Litter from a scrubbing head lands in a long hopper that is pulled out sideways for emptying. This is the plate at its far end, the one that goes in first.

The hopper's body is a folded channel of 2 mm stainless sheet. From its lower front edge it is 145 mm deep and 155 mm high at the back, where its top is folded forward; the front lip is only 70 mm high. The outer bend radius is 4.5 mm. On its way in, the plate passes an opening 149 mm deep and 157 mm high, level with the hopper's floor. Once home, there are 5 mm between the channel's end and the head's side. The load is about 8 litres of wet chips and splinters, flung in by the brushes. 120 a year.

Wet litter rests against this plate all day, so it is stainless 304 like the channel: laser-cut, tumbled, TIG-welded and passivated. The litter presses on it only lightly. At 2 mm it matches the sheet it is welded to, and 3 mm stay free to the head's side.

The plate is a full rectangle of 145 × 155 mm and doesn't step down to the 70 mm lip. Brushes throw litter well above the lip, and a low end would let it out sideways.

This size leaves 2 mm in front, behind and above in the opening. All four corners have a 4.5 mm radius. Three of them follow the channel's bends, so the weld has an even edge, and the rounding also helps the plate find the opening when the hopper is pushed in. It has no handle or stop, as those belong at the end that is pulled.

The part in OpenSCAD (millimetres):

```openscad
// Hopper end.
//
// y runs back from the machine's nose and z up from the floor, so the hopper's
// lower front edge is at y = 1130, z = 42. x = 0 is the middle of the sheet.

$fn = 96;

SKIN = 2;
HOPPER = [1130, 1275, 42, 197];
CORNER_R = 4.5;

y0 = HOPPER[0];
y1 = HOPPER[1];
z0 = HOPPER[2];
z1 = HOPPER[3];

rotate([90, 0, 90])
    linear_extrude(height = SKIN, center = true)
        translate([y0, z0])
            offset(r = CORNER_R)
                offset(delta = -CORNER_R)
                    square([y1 - y0, z1 - z0]);
```
